This beam closes the rear end of a walking robot's welded frame; we need two a year. Datum: the beam's middle, x along it, y outward, z up.

All its neighbours are 80 high × 40 wide tubes. The spine butts on the inner face at x = 0. A corner beam joins each end, turned 60° from this one; their outer faces meet ours at x = ±110.

A payload bolts down on top with M8 at x = ±76, 184 N on each bolt. The umbilical's cable grip also needs somewhere to shackle on.

An emergency stop button sits in the middle of the outer face. It needs a 16 mm panel hole and has a 30 mm head. Its 20 mm nut and 20 × 20 contacts reach 34 mm behind that face. They go in after welding, and their lead comes out of the spine. Expect rain and mud.

The neighbours are 80 × 40 tubes, so this is the same tube in S355, sawn with 30° mitres and then milled. The loads are small, and a 4 mm wall leaves 32 mm inside, enough for the button's contacts.

Two round-ended windows, 56 × 40, go through both side walls at x = ±54. They start 26 mm from the middle, so they clear the spine's side by 6 mm, and a 4 mm fillet weld there by 2 mm, and leave a flat land for the button's head. The 9 mm payload holes lie above them, so fingers can reach the nuts. The cable grip shackles through a window.

The button has a 16.2 mm hole in the outer wall. Opposite it, a 24 mm hole leads its cable in from the spine. The nut and contacts go in from below, through an opening of 40 × 29.6 with 6 mm corners in the bottom wall. It also lets water out.

The windows and this opening also let rain and mud reach the button's contacts, and a wet bridge across them can hide a press. So the button is one whose contact block is sealed to IP67, still 20 × 20 and reaching 34 mm behind the face. Its lead is drawn out through the bottom opening and soldered on there, and each terminal is covered with adhesive-lined heat-shrink before the block goes in. The terminals end 2 mm short of the inner wall, so their sleeves run on into the 24 mm hole.

CAD program (OpenSCAD, mm):

```openscad
// Tail beam.

$fn = 96;

TUBE_W = 40;
TUBE_H = 80;
TUBE_WALL = 4;  // this beam and the spine
TUBE_R = 5;  // outer corners
FRAME_END = 110;
SPLAY = 30;  // the corner legs point this far fore and aft
WINDOW_H = 40;
END_WINDOW = [54, 56];  // distance from the middle, length
OPENING_R = 6;
DECK_HOLE = 9;
END_DECK = 76;
HATCH_W = 29.6;
STOP_HOLE = 16.2;  // panel hole of a 16 mm stop button
STOP_PORT = 24;
MITRE = (90 - SPLAY) / 2;
eps = 0.01;

module rounded_rectangle(width, height, r) {
    offset(r = r)
        square([width - 2 * r, height - 2 * r], center = true);
}

module slot(length, height) {
    hull()
        for (side = [-1, 1])
            translate([side * (length - height) / 2, 0])
                circle(d = height);
}

// A hole through the wall, in from the outer face on the given side.
module bore(side, diameter, depth) {
    translate([0, side * TUBE_W / 2, 0])
        rotate([-side * 90, 0, 0])
            translate([0, 0, -depth - eps])
                cylinder(d = diameter, h = depth + 2 * eps);
}

// Half the length of the mitred beam at a given y; the outer face is on the +y side.
function half_length(y) = FRAME_END + (y - TUBE_W / 2) * tan(MITRE);

// Rectangular tube along x, mitred at both ends.
module tube(height, wall) {
    intersection() {
        rotate([90, 0, 90])
            linear_extrude(2 * FRAME_END + 2 * TUBE_W, center = true)
                difference() {
                    rounded_rectangle(TUBE_W, height, TUBE_R);
                    rounded_rectangle(TUBE_W - 2 * wall, height - 2 * wall, TUBE_R - wall);
                }
        linear_extrude(2 * height, center = true)
            polygon([
                [-half_length(-TUBE_W), -TUBE_W],
                [half_length(-TUBE_W), -TUBE_W],
                [half_length(TUBE_W), TUBE_W],
                [-half_length(TUBE_W), TUBE_W]
            ]);
    }
}

module nose_beam() {
    difference() {
        tube(TUBE_H, TUBE_WALL);
        for (side = [-1, 1]) {
            translate([side * END_WINDOW[0], 0, 0])
                rotate([90, 0, 0])
                    linear_extrude(2 * TUBE_W, center = true)
                        slot(END_WINDOW[1], WINDOW_H);
            translate([side * END_DECK, 0, 0])
                cylinder(d = DECK_HOLE, h = 2 * TUBE_H, center = true);
        }
    }
}

difference() {
    nose_beam();
    bore(1, STOP_HOLE, TUBE_WALL);
    bore(-1, STOP_PORT, TUBE_WALL);
    // the button's nut and sealed contacts go in from below
    translate([0, 0, -TUBE_H / 2 - eps])
        linear_extrude(TUBE_WALL + 2 * eps)
            rounded_rectangle(TUBE_W, HATCH_W, OPENING_R);
}
```
